An open reel stores 60 m of springy 9 mm push rod, which presses outward against eight of these members.

- Datum: the reel's axis and its middle plane.
- Inner end: a steel hub disc of 34 mm radius. Its coned face slopes 8 degrees and lies 31.8 mm behind the middle plane at its rim.
- Outer end: a hoop of 8 mm rod, 278 mm in radius at its centre, 72 mm in front of the middle plane.
- The coil's outside radius is 345 mm. It is 130 mm wide and must be held at its outside and both edges.
- The floor is 368 mm from the axis; frame tubes begin 90 mm either side of the middle plane.
- The parked reel holds 22 N m, shared by all eight.
- Dirty water, daily rinsing, bare hands.
- 9,600 a year.

One bent 8 mm rod can do the whole job: run out from the hub, cross over the coil, and return to the hoop. I use 304 because it welds to hub and hoop and can be polished instead of coated; the push rod would rub paint off.

The first leg leans 8 degrees, so it lies flat on the hub's cone for 17 mm, enough for a weld along each side. The crossing leg has its centre at 349 mm, which puts its inner face on the coil at 345 mm. Its outside is at 353 mm, 15 mm off the floor. The legs are 144 mm apart, 136 mm clear at the crossing. The last leg ends at 282 mm, against the hoop's outer edge.

Both bends have a 12 mm centreline radius, so one tool makes them. Of the 22 N m each member takes 8 N at the coil. At the hub's rim that is 2.5 N m, or 49 MPa.

The part in CadQuery (millimetres):

```python
"""Spoke."""

from math import radians, tan
import cadquery as cq

SPOKE_D = 8
SPOKE_BEND = 12
CAGE_R, CAGE_HALF, RING_R = 349, 72, 278
SPOKE_ROOT, DISH = 17, 8


def spoke_z(r):
    return -CAGE_HALF + (CAGE_R - r) * tan(radians(DISH))


# distance from the lower corner to the ends of its bend
setback = SPOKE_BEND * tan(radians((90 + DISH) / 2))
bend_r = CAGE_R - setback * cq.Vector(CAGE_R - SPOKE_ROOT, 0, -CAGE_HALF - spoke_z(SPOKE_ROOT)).normalized().x

path = (
    cq.Workplane("XZ")
    .moveTo(SPOKE_ROOT, spoke_z(SPOKE_ROOT))
    .lineTo(bend_r, spoke_z(bend_r))
    .tangentArcPoint((CAGE_R, -CAGE_HALF + setback), relative=False)
    .lineTo(CAGE_R, CAGE_HALF - SPOKE_BEND)
    .tangentArcPoint((CAGE_R - SPOKE_BEND, CAGE_HALF), relative=False)
    .lineTo(RING_R + SPOKE_D / 2, CAGE_HALF)
    .wire()
)

root = cq.Plane(
    origin=(SPOKE_ROOT, 0, spoke_z(SPOKE_ROOT)),
    xDir=(0, 1, 0),
    normal=(1, 0, -tan(radians(DISH))),
)

result = cq.Workplane(root).circle(SPOKE_D / 2).sweep(path)
```
